The upper steering bearing of a bicycle needs a cover against dust and hose water. It also passes the bearing's preload down.

Measure up from the top face of the head tube, which is 47 mm across there. The bearing, 41.8 mm outside, lies flush with that face in a 42 mm seat. A split centring ring, 34.5 mm across, stands up to 2 mm and takes the preload. Above the cover comes a spacer, 35 mm outside, whose foot is at 8 mm. The steerer, 28.6 mm, runs through everything.

The cover turns with the steerer and must not touch the head tube or the bearing's outer ring. 3,000 a year.

Two jobs meet here: a solid path for the preload, and a skirt over the gap between bearing and tube.

The path is a 6 mm thick body between centring ring and spacer, bored 28.8 mm to slip over the steerer. Its top face is 36 mm across, so the 35 mm spacer bears fully.

The skirt is 46 mm outside and 40 inside, so it hides the joint at 42 mm. It stops 0.6 mm above the head tube, near enough to shed spray and clear enough to turn freely. Inside it the cover is relieved to 2 mm above the bearing, so underneath it touches only the centring ring.

From the skirt the outside slopes in to the top face, so water runs off. All surfaces are round about one axis, so the cover is turned from aluminium 6061 tube and anodised against the wet.

The part in CadQuery (millimetres):

```python
"""Dust cover. z runs up from the foot of the head tube, whose top face is at HEAD_LENGTH."""

import cadquery as cq

HEAD_LENGTH = 118
STEERER_D = 28.6
STEERER_BORE = STEERER_D + 0.2  # of what slips over the steerer
RING_TOP = 120
COVER_TOP = 126

bore, foot = STEERER_BORE, HEAD_LENGTH + 0.6

result = (
    cq.Workplane("XZ")
    .polyline(
        [
            (bore / 2, RING_TOP),
            (40 / 2, RING_TOP),
            (40 / 2, foot),
            (46 / 2, foot),
            (46 / 2, RING_TOP + 1),
            (36 / 2, COVER_TOP),
            (bore / 2, COVER_TOP),
        ]
    )
    .close()
    .revolve(360, (0, 0, 0), (0, 1, 0))
    .edges(
        cq.selectors.BoxSelector(
            (-24, -24, RING_TOP + 0.5), (24, 24, RING_TOP + 1.5), boundingbox=True
        )
    )
    .fillet(2)
)
```
